The core of a hand drill's chuck joins the spindle to three jaws and carries every other piece; 200,000 are needed a year. Measured forward from the spindle's shoulder, it takes a 3/8-24 UNF spindle 14 mm long, an M5 screw from the front with a 7.5 mm, 90 degree head seated near 30 mm, and 5.9 mm jaws at 120 degrees, slanted 15 degrees to meet at 63 mm; around it sit a 33 mm thrust race (bore 25.8, corner radius 2.1) at 22 mm, a split nut from 26 to 33 mm (bore 18.6) with a 24 mm rim to 36 mm, a sleeve ledge from 48.2 to 50.3 mm (bore 20.4), a 19.94 mm press-on cap from 50.5 to 56.3 mm, and a rear ring with an 18 mm bore, six half-round keys of 2 mm radius ending at 8.5 mm and barbs at 16.4 to 17.6 mm. It sees 5,400 N of rearward thrust and 4,500 N outward from each jaw, on shanks up to 10 mm.

The jaws wedge the nose apart, so I choose 42CrMo4 bar, already tempered to about 30 HRC, and turn it in two chuckings.

- A 33 mm flange backs the race. Its rear face is a cone square to the jaw bores, so the drill starts true.
- The neck is 17 mm, inside the nut's 18.6 mm bore. The barrel's rear face stands at 33.2 mm, which gives the nut 0.2 mm of end play.
- The barrel is 23.88 mm, for 0.12 mm clearance in the nut's rim. It covers the 5.95 mm jaw bores by 0.9 mm at the rear.
- The tool bore is 10.5 mm. Behind it a web holds the screw's conical seat and a 5.8 mm hole.
- Full spindle thread reaches 15 mm. The tap runs to 18 mm and the drilling to 20 mm, leaving room for its lead.
- Keyways stop at 8.5 mm, where the ring's keys seat. Their floors stay 2.2 mm outside the spindle thread.
- The nose is 20 mm, just 0.06 mm over the cap's bore, which the spread of pressed caps can use up. So it has a straight knurl of 0.5 mm pitch from 50.5 to 55 mm, its crests 0.1 mm proud, which makes the squeeze 0.26 mm; at 20.2 mm they still pass the sleeve's 20.4 mm ledge. The crests run out on the nose's chamfer, which leads the cap on.

The part in CadQuery (millimetres):

```python
"""Body."""

from math import cos, radians, sin, tan
import cadquery as cq

LENGTH = 57.3
END_PLAY = 0.2  # of nut and bearing, between the body's flange and barrel
SLANT = 15
APEX_Z = 63  # where the axes of the jaw bores meet
JAW_BORE_D = 5.95
JAW_TAIL_Z = 8.4  # wide open
JAW_ANGLES = (90, 210, 330)
TAPER = tan(radians(SLANT))
NUT_Z = 26
NUT_FRONT = 33
PILOT_D, PILOT_PLAY = 24, 0.12
BALL_D = 2.5
BALL_CIRCLE = 30
RACE_T, TRACK_R, CONTACT_ANGLE = 0.75, 1.35, 80
RACE_PLAY = 0.25
BALL_SINK = cq.Vector(cos(radians(CONTACT_ANGLE)), 0, sin(radians(CONTACT_ANGLE))) * (TRACK_R - BALL_D / 2)  # from a ball's centre to the inner track's
BALL_Z = NUT_Z - RACE_T - TRACK_R + BALL_SINK.z
FLANGE_Z = 2 * BALL_Z - NUT_Z
RACE_BORE_R = BALL_CIRCLE / 2 + BALL_SINK.x - TRACK_R - RACE_T
SHEET = 1
NOSE_D, CAP_Z = 20, 50.5
KNURLS, KNURL_W, KNURL_H = 126, 0.44, 0.1  # straight knurl to DIN 82, 0.5 pitch, that holds the nose cap: grooves, their width, rise of the crests
KNURL_R = NOSE_D / 2 + KNURL_H
NOSE_Z = LENGTH - SHEET
TOOL_BORE, EDGE = 10.5, 0.4
NOSE_CHAMFER = 1.3
TOOL_BORE_Z, DRILL_POINT = 33, 140
SCREW_HOLE, SCREW_SEAT_D, SCREW_SEAT_Z = 5.8, 8, 30  # ISO 273 coarse for M5, 90 degree seat
MOUNT_D = 9.525
MOUNT_L = 15
TAP_L = MOUNT_L + 3  # with the tap's lead
TAP_DRILL, TAP_DRILL_L = 8.3, TAP_L + 2  # bored to 8.5 for the tap
MOUTH_D, MOUTH_L = 10, 1.5  # clears the run-out of the spindle's thread
FLANGE_D, FLANGE_BACK = 33, 20
RACE_SEAT_R, RACE_SEAT_END = RACE_BORE_R - RACE_PLAY / 2, 25
NECK_D, BARREL_D, BARREL_Z, BARREL_END = 17, PILOT_D - PILOT_PLAY, NUT_FRONT + END_PLAY, 48
TAIL_D, TAIL_CHAMFER = 18, 1
KEYS, KEY_D, KEY_END = 6, 4, 8.5  # half-round keyways that take the rear ring's torque
CATCH_Z, CATCH_W, CATCH_DEPTH = 16.3, 1.5, 0.5  # groove for the rear ring's hooks


def jaw_r(z):
    """How far a jaw's axis lies from the chuck's."""
    return (APEX_Z - z) * TAPER


JAW_OPEN = cq.Plane(origin=(jaw_r(JAW_TAIL_Z), 0, JAW_TAIL_Z), xDir=(1, 0, TAPER), normal=(-TAPER, 0, 1))


def section(*corners):
    """A half section from its corners: (r, z)."""
    return cq.Workplane("XZ").polyline(corners).close()


BODY_TAIL = [(TAIL_D / 2 - TAIL_CHAMFER, 0), (TAIL_D / 2, TAIL_CHAMFER),
             (TAIL_D / 2, FLANGE_BACK - (FLANGE_D - TAIL_D) / 2 * TAPER), (FLANGE_D / 2, FLANGE_BACK)]
BODY_SEAT = [(FLANGE_D / 2, FLANGE_Z), (RACE_SEAT_R, FLANGE_Z), (RACE_SEAT_R, RACE_SEAT_END)]
BODY_NECK = [(NECK_D / 2, RACE_SEAT_END), (NECK_D / 2, BARREL_Z), (BARREL_D / 2, BARREL_Z)]
BODY_NOSE = [(BARREL_D / 2, BARREL_END - EDGE), (BARREL_D / 2 - EDGE, BARREL_END), (NOSE_D / 2, BARREL_END),
             (NOSE_D / 2, CAP_Z), (KNURL_R, CAP_Z), (KNURL_R, NOSE_Z - NOSE_CHAMFER - KNURL_H),
             (NOSE_D / 2 - NOSE_CHAMFER, NOSE_Z)]

point = 1 / tan(radians(DRILL_POINT / 2))
body = (
    section((0, 0), *BODY_TAIL, *BODY_SEAT, *BODY_NECK, *BODY_NOSE, (0, NOSE_Z))
    .revolve(360, (0, 0, 0), (0, 1, 0))
    .edges("%CIRCLE")
    .filter(lambda e: abs(e.radius() - RACE_SEAT_R) < 1e-3 and abs(e.Center().z - FLANGE_Z) < 1e-3)
    .fillet(TRACK_R + RACE_T)
)

# Tool bore
r = TOOL_BORE / 2
body = body.cut(
    section((0, NOSE_Z), (r + EDGE, NOSE_Z), (r, NOSE_Z - EDGE), (r, TOOL_BORE_Z), (0, TOOL_BORE_Z - r * point))
    .revolve(360, (0, 0, 0), (0, 1, 0))
)

# Spindle thread
r, core, mouth = MOUNT_D / 2, TAP_DRILL / 2, MOUTH_D / 2
body = body.cut(
    section((0, 0), (mouth + EDGE, 0), (mouth, EDGE), (mouth, MOUTH_L), (r, MOUTH_L + mouth - r), (r, TAP_L),
            (core, TAP_L), (core, TAP_DRILL_L), (0, TAP_DRILL_L + core * point))
    .revolve(360, (0, 0, 0), (0, 1, 0))
)

# Keyways and groove for the rear ring
body = body.cut(cq.Workplane("XY").polarArray(TAIL_D / 2, 0, 360, KEYS).circle(KEY_D / 2).extrude(KEY_END))
body = body.cut(
    cq.Workplane("XY").workplane(offset=CATCH_Z)
    .circle(TAIL_D / 2).circle(TAIL_D / 2 - CATCH_DEPTH).extrude(CATCH_W)
)

# Screw seat in the web
r = SCREW_SEAT_D / 2
body = body.cut(
    section((0, TOOL_BORE_Z), (r, TOOL_BORE_Z), (r, SCREW_SEAT_Z), (0, SCREW_SEAT_Z - r))
    .revolve(360, (0, 0, 0), (0, 1, 0))
)
body = body.cut(cq.Workplane("XY").circle(SCREW_HOLE / 2).extrude(LENGTH))

# Jaw bores
jaw_bore = cq.Workplane(JAW_OPEN).circle(JAW_BORE_D / 2).extrude(LENGTH)
for angle in JAW_ANGLES:
    body = body.cut(jaw_bore.rotate((0, 0, 0), (0, 0, 1), angle))

# Knurl for the nose cap: 90 degree grooves between the crests
body = body.cut(
    cq.Workplane("XY").workplane(offset=CAP_Z)
    .polarArray(KNURL_R, 180 / KNURLS, 360, KNURLS).polygon(4, KNURL_W).extrude(NOSE_Z - CAP_Z)
)

result = body
```
